This pinion sits on an upright servo motor and drives a robot's base gear, down in a greased housing. All heights are measured downward from the motor's mounting face.

- Motor shaft: 35 mm diameter, 65 mm long, M8 thread in its end; a 10 mm wide key stands 3 mm proud, from 7 to 50.5 mm.
- Lip seal for a 60 mm shaft, lying from 7 to 15 mm. It must keep grease from the motor. The pinion is lowered through it, already on the motor.
- Mating gear: 104 teeth, module 2.5, 20° pressure angle, from 98 to 118 mm, axis 152.5 mm away.
- Housing floor at 131 mm.
- Reducer gears pass under the pinion, from 120 mm down; they reach 143.3 mm from the mating gear's axis.
- 30 N m at peak, both ways, up to 3,000 rpm.
- Make 200 a year.

Gear and seal both have to run on this one piece. The centre distance gives 18 teeth, 50 mm over the tips, so they pass through the 60 mm seal without touching the lip. Behind them the hub is 60 mm across and starts with a slim 20° cone that opens the lip gently.

At 3,000 rpm the lip rubs at 9.4 m/s. I therefore use 16MnCr5, turned and hobbed, case-hardened all over, then ground in the socket, which hardening warps, and on the hub.

The teeth run from 95 to 119 mm and overlap the gear at both faces. A 38 mm neck, 24 mm long, lets the hob run out before it meets the hub.

The socket takes the shaft and key. The keyway ends in a 4 mm wide relief groove, where the slotting tool runs out. A 9 mm hole along the axis takes an M8 screw into the shaft's end, so the pinion cannot creep off. Grease could pass along this hole and the keyway to the motor, behind the lip seal, so a copper sealing ring, 8 x 12 x 1 mm, goes under the screw's head.

CAD program (CadQuery, mm):

```python
"""J1 pinion."""

import math
import cadquery as cq

SHAFT, REACH, KEY = 35, 65, 10
END_SCREW = 9  # ISO 273, medium
KEY_RISE = 3  # DIN 6885: how far a key of that width stands over its shaft
SEAL_LEAD = (2.5, 7)  # width and length of the 20 degree cone that leads a shaft through its lip
WHEEL_MODULE = 2.5
PINION_TEETH, PINION_FLOOR, PINION_GAP, KEYWAY_RELIEF = 18, 6, 5, 4
FACE, NECK, HUB = 24, 24, 60
EDGE, BACKLASH = 0.5, 0.06  # chamfer of turned corners; play of a gear, in modules


def polar(radius, angle):
    return radius * math.cos(math.radians(angle)), radius * math.sin(math.radians(angle))


def half_tooth(module, count, radius):
    """Half the angle, in degrees, that a 20 degree involute tooth takes at that radius."""
    pitch, involute = module * count / 2, lambda a: math.tan(a) - a
    base = pitch * math.cos(math.radians(20))
    return math.degrees((math.pi / 2 - BACKLASH) * module / 2 / pitch + involute(math.radians(20)) - involute(math.acos(min(base / radius, 1))))


def gear(plane, module, count):
    """Outline of a spur gear with a tooth on +x."""
    pitch = module * count / 2
    root, tip = pitch - 1.25 * module, pitch + module
    foot = pitch * math.cos(math.radians(20))

    def at(r, side, k):
        return polar(r, 360 * k / count + side * half_tooth(module, count, r))

    sketch = plane.moveTo(*at(root, -1, 0))
    for k in range(count):
        if k:
            sketch = sketch.lineTo(*at(root, -1, k))
        sketch = (
            sketch.lineTo(*at(foot, -1, k))
            .threePointArc(at(pitch, -1, k), at(tip, -1, k))
            .lineTo(*at(tip, 1, k))
            .threePointArc(at(pitch, 1, k), at(foot, 1, k))
            .lineTo(*at(root, 1, k))
        )
    return sketch.close()


# Blank of the input pinion; z = 0 is its motor's face
shoulder = -REACH - PINION_FLOOR
teeth_end = shoulder - NECK
teeth_start = teeth_end - FACE
tip_r = WHEEL_MODULE * (PINION_TEETH + 2) / 2
neck_r = math.floor(WHEEL_MODULE * (PINION_TEETH - 2.6)) / 2
lead, long = SEAL_LEAD

part = (
    cq.Workplane("XZ")
    .polyline([
        (0, teeth_start),
        (tip_r - EDGE, teeth_start),
        (tip_r, teeth_start + EDGE),
        (tip_r, teeth_end),
        (neck_r, teeth_end),
        (neck_r, shoulder),
        (HUB / 2 - lead, shoulder),
        (HUB / 2, shoulder + long),
        (HUB / 2, -PINION_GAP),
        (0, -PINION_GAP),
    ])
    .close()
    .revolve(360, (0, 0, 0), (0, 1, 0))
)

# Motor shaft socket and end screw
part = (
    part.faces(">Z").workplane(origin=(0, 0, -PINION_GAP))
    .cboreHole(END_SCREW, SHAFT, REACH - PINION_GAP)
    .faces(">Z").edges().chamfer(EDGE)
)

# Teeth
start_plane = cq.Workplane("XY", origin=(0, 0, teeth_start))
gaps = start_plane.circle(tip_r + 1).extrude(FACE).cut(
    gear(cq.Workplane("XY", origin=(0, 0, teeth_start)), WHEEL_MODULE, PINION_TEETH).extrude(FACE)
)
part = part.cut(gaps)

# The groove in the pinion's socket that the slotting tool runs out into
keyway_end = -1.5 * SHAFT
relief = (
    cq.Workplane("XY", origin=(0, 0, keyway_end))
    .circle((SHAFT + 2 * KEY_RISE + 2) / 2)
    .extrude(-KEYWAY_RELIEF)
)
part = part.cut(relief)

# Keyway on the +x side
play = 0.03
keyway = cq.Workplane("XY", origin=(0, 0, keyway_end)).box(
    SHAFT / 2 + KEY_RISE + 10 * play, KEY + play, -keyway_end, centered=(False, True, False)
)
result = part.cut(keyway)
```
